This is the outermost of three nested shafts in a robot's elbow. It takes torque from a gear at the rear to a reducer at the front. Positions run along x, rearwards from the elbow axis.

- Reducer sleeve: bore 50, x −369 to −316, keyway for a 14 × 6 × 22 low key.
- Lip seal 55 × 72 × 8: x 25 to 33.
- Ball bearing 6910 (50 × 72 × 12): x 34 to 46, free to slide in its housing.
- Gear with 1 mm shim: bore 50, x 46 to 72, same key.

Another shaft, 36 mm across with a 35 mm seal track near the rear end, turns inside at its own speed. Grease in front must be kept from the oil behind, between the two shafts as well. Nothing may pass x = 80 or x = −385. Peak torque is 18 N m, top speed 2,450 rpm. 150 a year.

Room is the problem here, not strength: 18 N m in a 50 × 38 section is about 1 MPa of shear. The bore is 38 mm, 1 mm clear all round the inner shaft. C45 tube, 60 × 38, turned all over, saves boring out a 453 mm bar.

The body is 56 mm across and steps down to 50 mm at each end. The front shoulder at x = −316 and a circlip groove hold the reducer's sleeve, which locates the tube. At the rear the bearing, shim and gear are clipped against a shoulder at x = 34, and the bearing slides in its housing as the tube warms.

Low keys matter: their seats are 4 mm deep and leave 2 mm of wall.

At 2,450 rpm the 55 mm seal track runs at 7 m/s, so it is induction hardened and ground with the bearing seats. A 2 mm ramp joins it to the 56 mm body. The rear mouth is bored to 42 mm for a slim 35 × 42 × 4 seal on the inner shaft.

CAD program (CadQuery, mm):

```python
"""Roll tube. It is drawn along z, which is the brief's x, from the same zero."""

import cadquery as cq

BEARINGS = {6802: (15, 24, 5), 6002: (15, 32, 9), 6006: (30, 55, 13), 6810: (50, 65, 7), 6910: (50, 72, 12)}
CIRCLIPS = {15: (14.3, 1, 2.2), 30: (28.6, 1.5, 3.5), 50: (47, 2, 5.1)}  # DIN 471: groove, thickness, width
ROLL_KEY = (14, 6, 4, 2.1, 22)  # DIN 6885: width, height, seat, rise, length; seat and rise: the depths in shaft and hub
ROLL_SEAL = (55, 72, 8)
TUBE_SEAL = (35, 42, 4)
TRACK_MARGIN, TRACK_RAMP = 4, 2  # the hardened and ground track of a fast lip seal runs on this far beside the seal, and a ramp leads onto it
END_FLOAT = 1  # behind the outer ring at a shaft's free end, for tolerances and heat
ROLL_CRANK = (12, 65)
BULKHEAD = (28, 46)
J4_FACE = -381
J4_WHEEL = (47, 58, 72, 72)
J4_TUBE = (56, 38, 50)
J4_TUBE_SPAN = (-375, 78)
J4_KEYS = (-342, 59.5)
CHAMFER = 0.5  # on the outside corners; the edges of circlip grooves stay sharp


def groove(d, face, way):
    """Corners of a circlip's groove, for a ring that bears on a part at face and lies that way from it."""
    floor, thickness, _ = CIRCLIPS[d]
    low, high = sorted((face, face + way * (thickness + 0.1)))
    return [(d / 2, low), (floor / 2, low), (floor / 2, high), (d / 2, high)]


J4_BEARING = BULKHEAD[1] - BEARINGS[6910][2]
ROLL_SEAL_SEAT = J4_BEARING - END_FLOAT - ROLL_SEAL[2]
J4_SHOULDER = J4_FACE + ROLL_CRANK[1]
TUBE_SEAL_SEAT = J4_TUBE_SPAN[1] - TUBE_SEAL[2]
ROLL_TRACK = (ROLL_SEAL_SEAT - TRACK_MARGIN, J4_BEARING)

bottom, top = J4_TUBE_SPAN
body_r, bore_r, seat_r = (d / 2 for d in J4_TUBE)
track_r, seal_r = ROLL_SEAL[0] / 2, TUBE_SEAL[1] / 2

# (radius, height) corners: up the outside, then down the bore
ROLL_TUBE = [
    (seat_r - CHAMFER, bottom),
    (seat_r, bottom + CHAMFER),
    *groove(J4_TUBE[2], J4_FACE + ROLL_CRANK[0], -1),
    (seat_r, J4_SHOULDER),
    (body_r - CHAMFER, J4_SHOULDER),
    (body_r, J4_SHOULDER + CHAMFER),
    (body_r, ROLL_TRACK[0] - TRACK_RAMP),
    (track_r, ROLL_TRACK[0]),
    (track_r, ROLL_TRACK[1] - CHAMFER),
    (track_r - CHAMFER, ROLL_TRACK[1]),
    (seat_r, J4_BEARING),
    *groove(J4_TUBE[2], J4_WHEEL[3], 1),
    (seat_r, top - CHAMFER),
    (seat_r - CHAMFER, top),
    (seal_r + CHAMFER, top),
    (seal_r, top - CHAMFER),
    (seal_r, TUBE_SEAL_SEAT),
    (bore_r + CHAMFER, TUBE_SEAL_SEAT),
    (bore_r, TUBE_SEAL_SEAT - CHAMFER),
    (bore_r, bottom + CHAMFER),
    (bore_r + CHAMFER, bottom),
]

tube = cq.Workplane("XZ").polyline(ROLL_TUBE).close().revolve(360, (0, 0, 0), (0, 1, 0))

key_width, _, key_depth, _, key_length = ROLL_KEY
key_seats = (
    cq.Workplane("YZ")
    .workplane(offset=seat_r - key_depth)
    .pushPoints([(0, z) for z in J4_KEYS])
    .slot2D(key_length, key_width, 90)
    .extrude(key_depth + 1)
)

result = tube.cut(key_seats)
```
